A robot's ball screw stands in a bearing pair held above the arm, with two belts running underneath. x is from the screw axis toward the tool shaft, z from the arm's top.

- Arm: M5 screws from below at (11.5, ±39.5), Ø4 dowels at (21.5, ±39.5)
- Bearings: two of 10 × 19 × 5, outer faces at z 38.5 and 50.5; the spacer between their inner rings is Ø13
- Two columns on top, ends Ø7.9 sunk 2 deep, at (12.5, ±22.5), each held by an M4 screw from below
- Two polyurethane buffers Ø10, sunk 3 deep on top, at (0, ±16.5)
- Keep clear: tool shaft Ø12 at x 29; a motor behind x −14.5; motor plates up to x 0.5, z 30 to 36; covers at y ±44.9
- Belts pass below z 38 within y ±30
- 450 N peak along the screw, either way
- 200 a year

The belts need a gap and the screw needs a stiff seat, so the shape is a table: a 12 mm deck on two legs. I mill it from one block of 6061-T6 in two set-ups. A bolted-up bridge would add joints in the screw's load path.

The legs are 9 thick and stand 70 mm apart, which clears the belts and stays 0.9 inside the covers. They start at x 2, ahead of the motor plates. The deck's front stops at x 18, 5 mm short of the tool shaft. At the rear only an R13 boss round the bearings reaches back, 1.5 mm from the motor.

Taken as a simple beam between the legs, the deck sees 450 × 79 / 4 = 8.9 N m. Beside the bearing bore 12 mm of width is left, so the stress is about 31 MPa.

Both seats are 18.99, a light grip on the bearings. The land between them has a 16 mm bore, clear of the turning spacer. I bore both seats from above in one set-up, the lower one with a back-boring bar through that land: turning the block over between them would put the bearings out of line.

CAD program (CadQuery, mm):

```python
"""Bridge."""

import math
import cadquery as cq

PITCH = {3: 0.5, 4: 0.7, 5: 0.8, 6: 1, 8: 1.25}
CLEARANCE = {3: 3.4, 4: 4.5, 5: 5.5, 6: 6.6, 8: 9}
RUN_OUT = 3  # pitches of drilled hole under a blind thread
EDGE = 0.3  # chamfer
SEAT_GRIP = 0.01  # an M7 seat grips a ball bearing's outer ring
DOWEL_D = 4
DOWEL_DEPTH = 5.5
DOWEL_DRILL = 3.8
DOWEL_CHIP_ROOM = 0.6
PLATE_TOP = 246
SCREW_X = 96
ANGULAR_OD, ANGULAR_W = 19, 5
BEARING_LAND = 16
DECK_Z, DECK_TOP, BRIDGE_REAR, BRIDGE_FRONT, BRIDGE_W, BRIDGE_BOSS = 284.5, 296.5, 89, 114, 88, 13
LEG_REAR, LEG_FRONT, LEG_T, DECK_SWEEP = 98, 122, 9, (23, 33)  # between these widths the deck sweeps forward to its legs
BRIDGE_R = 2
BRIDGE_BLEND = 10.5
LEG_Y = (BRIDGE_W - LEG_T) / 2
LEG_SCREW_X = 107.5
LEG_DOWEL_X = 117.5
LEG_THREAD = 11.5
BUFFER_D = 10
BUFFER_SINK = 3
BUFFER_Y = 16.5
COLUMN_D = 8
COLUMN_X = 108.5
COLUMN_Y = 22.5
COLUMN_SINK = 2


def is_at(edge, points):
    c = edge.Center()
    return any(math.dist((c.x, c.y), p) < 0.01 for p in points)


def tapped(body, size, depth):
    return body.cboreHole(size - PITCH[size], size, depth, depth + RUN_OUT * PITCH[size])


def dowel_hole(body):
    return body.cboreHole(DOWEL_DRILL, DOWEL_D, DOWEL_DEPTH, DOWEL_DEPTH + DOWEL_CHIP_ROOM)


def both_sides(*points):
    return [(x, side * y) for side in (1, -1) for x, y in points]


COLUMNS = both_sides((COLUMN_X - SCREW_X, COLUMN_Y))
BUFFERS = both_sides((0, BUFFER_Y))


def bearing_pair(low, high):
    """Seats for two angular contact bearings back to back, with a land between them."""
    seat, land = (ANGULAR_OD - SEAT_GRIP) / 2, BEARING_LAND / 2
    profile = [
        (0, low),
        (seat + EDGE, low),
        (seat, low + EDGE),
        (seat, low + ANGULAR_W),
        (land, low + ANGULAR_W),
        (land, high - ANGULAR_W),
        (seat, high - ANGULAR_W),
        (seat, high - EDGE),
        (seat + EDGE, high),
        (0, high),
    ]
    return cq.Workplane("XZ").polyline(profile).close().revolve(360, (0, 0), (0, 1))


def bridge_blank(height):
    """The deck stands clear of the tool shaft, and its legs of the motor plates."""
    (narrow, wide), half = DECK_SWEEP, BRIDGE_W / 2
    side = [(x - SCREW_X, y) for x, y in ((BRIDGE_FRONT, narrow), (LEG_FRONT, wide), (LEG_FRONT, half), (LEG_REAR, half), (LEG_REAR, wide), (BRIDGE_REAR, narrow))]
    blends = both_sides(side[0], side[4])
    corners = both_sides(*side)
    return (
        cq.Workplane("XY")
        .polyline(side + [(x, -y) for x, y in reversed(side)])
        .close()
        .extrude(height)
        .union(cq.Workplane("XY").circle(BRIDGE_BOSS).extrude(height))
        .edges("|Z")
        .filter(lambda e: abs(e.Center().y) < BRIDGE_BOSS or is_at(e, blends))
        .fillet(BRIDGE_BLEND)
        .edges("|Z")
        .filter(lambda e: is_at(e, corners))
        .fillet(BRIDGE_R)
    )


under, top = DECK_Z - PLATE_TOP, DECK_TOP - PLATE_TOP
deck_face = cq.Workplane("XY", origin=(0, 0, top))
leg_face = cq.Workplane(cq.Plane((0, 0, 0), (1, 0, 0), (0, 0, -1)))

bridge = bridge_blank(top)
bridge = bridge.cut(
    cq.Workplane("XY").box(BRIDGE_W, BRIDGE_W - 2 * LEG_T, under, centered=(True, True, False))
)  # both belts pass between the legs
bridge = bridge.cut(bearing_pair(under, top))
bridge = bridge.copyWorkplane(deck_face).pushPoints(BUFFERS).circle(BUFFER_D / 2).cutBlind(-BUFFER_SINK)
bridge = (
    bridge.copyWorkplane(deck_face)
    .pushPoints(COLUMNS)
    .cboreHole(CLEARANCE[4], COLUMN_D, COLUMN_SINK, top - under)
)
bridge = tapped(bridge.copyWorkplane(leg_face).pushPoints(both_sides((LEG_SCREW_X - SCREW_X, LEG_Y))), 5, LEG_THREAD)
bridge = dowel_hole(bridge.copyWorkplane(leg_face).pushPoints(both_sides((LEG_DOWEL_X - SCREW_X, LEG_Y))))

result = bridge
```
